- 600,000 a year, two for each drone. It closes the gear pod and motor bay of an arm from below and clamps the motor.
- Datum: rotor axis at the arm's underside, x outward, z up; mm.
- Arm: its rim lies at z 1.2. In outline it is a circle of radius 9.2, an oval lobe that reaches x 11.7, and a beam 11.4 wide back to x −28.7. The beam's inner width is 9.4.
- Arm's ears: 1.1 pilot holes at (0, ±10.45), faces at z 2.6.
- Gear wheel: radius 7.75, turning with its underside at z 1.5.
- Motor can: 8.0 in diameter, x −25.2 to −9.2, axis at z 5.1. The arm holds it from above at x −13.3 and −23.6.
- Next cover: starts at x −28.9 with its inner face at z 1.1. It is screwed to the arm and can bear this part's inner end. A pad on it, 2.4 wide, stands in the middle.
- The motor's cooling air must get out here.

The rim and the gear wheel leave little choice of thickness: the plate is 1.2 mm, flush with the arm below and 0.3 mm under the wheel. ABS, moulded in two plates, suits it, since every feature points up or goes straight through. The two ribs stand 2.5 mm above the plate and would drag in the mould with upright sides, so each side leans in by 0.6°: they are 1.09 mm thick at the plate and 1.03 mm at the top.

Two ribs stand opposite the arm's own supports, so the can is pinched and not bent. Their 8 mm hollows are centred at z 5.14, which is 0.04 mm above the motor's axis. The two screws at the ears draw them onto the can by that much. The same cut leaves a groove 0.06 mm deep in the plate, so the can touches the plate between the ribs too; the thin plate gives there long before the can bends. Cups at the ears sink the heads and keep 1.1 mm of plastic under them.

The inner end has no screw: two tongues lie on the next cover, which holds them up. The 3.8 mm gap between them clears its pad. Six holes of 1.5 mm, three on each side under the can, give the air 10.6 mm² to leave by.

CAD program (build123d, mm):

```python
"""Rear pod cover."""

import math
from build123d import *

ARM_WALL = 1.0
PLATE = 1.1
RIB_DRAFT = 0.6
CLEAR_D = 1.6
COUNTERBORE_D = 3.0
CUP_D = 4.8
CUP_H = 2.6
GRIP = 1.1
BEAM_HALF = 5.7
ARM_DRAFT = 1.5
POD_R = 9.2
POD_FLOOR = 1.2
LOBE_X = 2
LOBE_SIZE = (9.7, 8.45)
EAR_Y = 10.45
COVER_SEAM = -28.7
TONGUE = 1.2
TONGUE_GAP = 3.8
ARM_VENT_X, ARM_VENT_Y, ARM_VENT_D = (-10.6, -16, -21.4), 3.0, 1.5
MOTOR_D = 8
MOTOR_L = 16
MOTOR_X, MOTOR_Z, SADDLE_X = -9.2, 5.1, (-13.3, -23.6)
CAN_CLAMP = 0.04  # the pod cover's screws draw its saddles so far onto the can
ADD = Mode.ADD
CUT = Mode.SUBTRACT
FOOT = (Align.CENTER, Align.CENTER, Align.MIN)


def slope(degrees):
    return math.tan(math.radians(degrees))


def flipped(points):
    return [(-p[0], *p[1:]) for p in points]


def oblong(x0, y0, x1, y1):
    return [(x0, y0), (x1, y0), (x1, y1), (x0, y1)]


def inset(points, by):
    """The outline with every side moved inward."""
    hand = math.copysign(1, sum(a[0] * b[1] - b[0] * a[1] for a, b in zip(points, points[1:] + points[:1])))
    moved = []
    for before, p, after in zip(points[-1:] + points[:-1], points, points[1:] + points[:1]):
        m, n = (Vector(a[1] - b[1], b[0] - a[0]).normalized() * hand for a, b in ((before, p), (p, after)))
        step = (m + n) * (by / (1 + m.dot(n)))
        moved.append((p[0] + step.X, p[1] + step.Y, *p[2:]))
    return moved


def level(points, z):
    return [(p[0], p[1], z) for p in points]


def loop(points, ease=0.0):
    """A closed wire through points in space; ease rounds the corners, one value or one for each."""
    points, edges, ends = [Vector(p) for p in points], [], []
    eases = ease if isinstance(ease, tuple) else [ease] * len(points)
    for before, p, after, e in zip(points[-1:] + points[:-1], points, points[1:] + points[:1], eases):
        a, b = before - p, after - p
        back = e / max((a.normalized() + b.normalized()).length / 2, 0.15)
        ends.append((p + a.normalized() * min(back, 0.4 * a.length), p, p + b.normalized() * min(back, 0.4 * b.length)))
    for corner, following, e in zip(ends, ends[1:] + ends[:1], eases):
        edges += [Edge.make_bezier(*corner)] * bool(e) + [Edge.make_line(corner[2], following[0])]
    return Wire(edges)


def pad(points, z0, z1, draft=RIB_DRAFT, mode=ADD, mirrored=False, ease=0.0, plane=Plane.XY):
    """An outline drawn from z0 to z1, narrowing by draft."""
    for outline in (points, flipped(points))[: 1 + mirrored]:
        start = plane * Face(loop(level(outline, z0), ease))
        if draft:
            loft([start, plane * Face(loop(level(inset(outline, abs(z1 - z0) * slope(draft)), z1), ease))], ruled=True, mode=mode)
        else:
            extrude(start, abs(z1 - z0), dir=plane.z_dir * (z1 - z0), mode=mode)


def boss(places, d, z0, z1, draft=RIB_DRAFT, mode=ADD, plane=Plane.XY):
    """Round bosses, d across at z0 and narrowing by draft toward z1."""
    radii = (d / 2, d / 2 - abs(z1 - z0) * slope(draft))
    with Locations(*[plane.location * Pos(*p, min(z0, z1)) for p in places]):
        if draft:
            Cone(*radii[:: 1 if z1 > z0 else -1], abs(z1 - z0), align=FOOT, mode=mode)
        else:
            Cylinder(d / 2, abs(z1 - z0), align=FOOT, mode=mode)


def hole(places, d, z0, z1, draft=0.0, plane=Plane.XY):
    boss(places, d, z0, z1, draft, CUT, plane)


def screw_seat(places, z0, z1):
    """Counterbores from z0, and clearance holes out through the joint face at z1."""
    way = math.copysign(1, z1 - z0)
    hole(places, COUNTERBORE_D, z1 - way * GRIP, z0 - way * 0.5, -RIB_DRAFT)
    hole(places, CLEAR_D, z1 - way * 2 * GRIP, z1 + way * 0.1)


EARS = [(0, EAR_Y), (0, -EAR_Y)]

inner = BEAM_HALF - ARM_WALL - 0.3
with BuildPart() as cover:
    with BuildSketch():
        Circle(POD_R)
        with Locations((LOBE_X, 0)):
            Ellipse(*LOBE_SIZE)
        Rectangle(-COVER_SEAM, 2 * BEAM_HALF, align=(Align.MAX, Align.CENTER))
    extrude(amount=POD_FLOOR)
    boss(EARS, CUP_D, 0, CUP_H, ARM_DRAFT)
    # two tongues that lie on the next cover, and two saddles under the motor
    for side in (1, -1):
        pad(oblong(COVER_SEAM - TONGUE, side * TONGUE_GAP / 2, COVER_SEAM + TONGUE, side * inner), PLATE, 2 * PLATE, 0)
    for x in SADDLE_X:
        pad(oblong(x - PLATE / 2, -inner, x + PLATE / 2, inner), 0.5, MOTOR_Z - 1.4)
    boss([(0, MOTOR_Z + CAN_CLAMP)], MOTOR_D, MOTOR_X - MOTOR_L - 0.3, MOTOR_X + 0.3, 0, CUT, Plane.YZ)
    hole([(x, side * ARM_VENT_Y) for x in ARM_VENT_X for side in (1, -1)], ARM_VENT_D, 0, POD_FLOOR)
    screw_seat(EARS, 0, CUP_H)

result = cover.part
```
